Design the crankshaft of a toy rowing boat. It turns the oar blades and moves the figure's hands. Datum: shaft axis, boat's centre line; the two halves are alike.

- Bearings: two wooden posts, 5 mm thick, centred 7.5 mm either side. A drive pulley sits between them. Holes in both will suit your shaft.
- Hands: 2.5 mm thick strips centred 18.5 mm out, with 2.2 mm holes, threaded on from the end. They follow a circle of 13 mm radius, both in step.
- Blades: each neck begins 60.4 mm out and 16.6 mm off the axis, on the hands' side and in their plane, pointing 27.5° away from the axis. It takes 12 mm of shaft.
- The hull's rim lies 45 mm out, 14.8 mm below the axis.

Allow for 7.5 mN·m of drive torque. The boat may be lifted by a blade's tip: 0.95 N, 118 mm out. Fresh water. 2,000 a year.

One wire does it all, so both throws and both blade stems stay in one plane with no joints to slip. It is 1.5 mm spring-hard 301 stainless, about 186 mm long.

Lifting by a blade sets the diameter. At the outer face of a post the wire sees 0.95 x 108 / 0.331 = 310 MPa. A 1 mm wire would see about 1,050 MPa, close to where it takes a permanent bend.

All bends have a 3 mm radius, so a 2.5 mm strip with a 2.2 mm hole can be threaded round them. The throw leaves the axis at 13 mm, which keeps its first bend just outside the post. Each pin has about 5 mm of straight wire. Beyond the hand the wire comes back to within 2 mm of the axis before it turns out at 27.5°, and so passes 5 mm above the rim.

Pulley and posts cannot pass the throws. One end is therefore bent first, the straight end is pushed through them, and only then is it bent, in a jig that holds the finished crank. Chamfers of 0.3 mm ease both ends.

A knurl in the middle of the wire grips the pulley. In a 1.48 mm bore plain wire is only 0.02 mm oversize, which the spread of a moulded bore can use up, and then the pulley slips under the 7.5 mN·m. The knurl is 6 mm long and raised to 1.55 mm, which makes it 0.07 mm oversize; the model shows it as a plain band of that size. The wire gets it before the first bend. The pulley is pressed on it, and post holes of 2 mm let it through.

The model, in CadQuery:

```python
"""Crank. One wire through both journals and the pulley, with both cranks and paddle stems in the XY plane. The -X end is bent after fitting."""

import math

import cadquery as cq

LEAD_IN = 0.3  # chamfers on the wire's ends
WIRE_D, WIRE_BEND_R = 1.5, 3
THROW = 13
CRANK_STATIONS = (13, 15.5, 25.5, 28.5)  # where the wire leaves the axis, the pin begins and ends, and it is back on the axis
STEM_ANGLE, STEM_LENGTH = 27.5, 48
KNURL_D, KNURL_LENGTH = 1.55, 6  # in the middle of the wire, to grip the pulley; drawn as a plain band over its ridges


def polar(length, angle):
    return cq.Vector(length * math.cos(math.radians(angle)), length * math.sin(math.radians(angle)))


def crank_corners():
    """The corners of the wire's centre line as (along the shaft, out from it), from blade to blade."""
    leave, pin_start, pin_end, back = CRANK_STATIONS
    half = [
        cq.Vector(leave, 0),
        cq.Vector(pin_start, THROW),
        cq.Vector(pin_end, THROW),
        cq.Vector(back, 0),
        cq.Vector(back, 0) + polar(STEM_LENGTH, STEM_ANGLE),
    ]
    return [cq.Vector(-corner.x, corner.y) for corner in half[::-1]] + half


corners = crank_corners()
path = cq.Wire.makePolygon(corners).fillet(WIRE_BEND_R)

crank = (
    cq.Workplane(cq.Plane(origin=corners[0], normal=corners[1] - corners[0]))
    .circle(WIRE_D / 2)
    .sweep(path)
    .faces("%PLANE")
    .edges()
    .chamfer(LEAD_IN)
)
knurl = cq.Workplane("YZ").circle(KNURL_D / 2).extrude(KNURL_LENGTH / 2, both=True)
crank = crank.union(knurl)  # after the chamfers, which are for the wire's ends only

result = crank
```
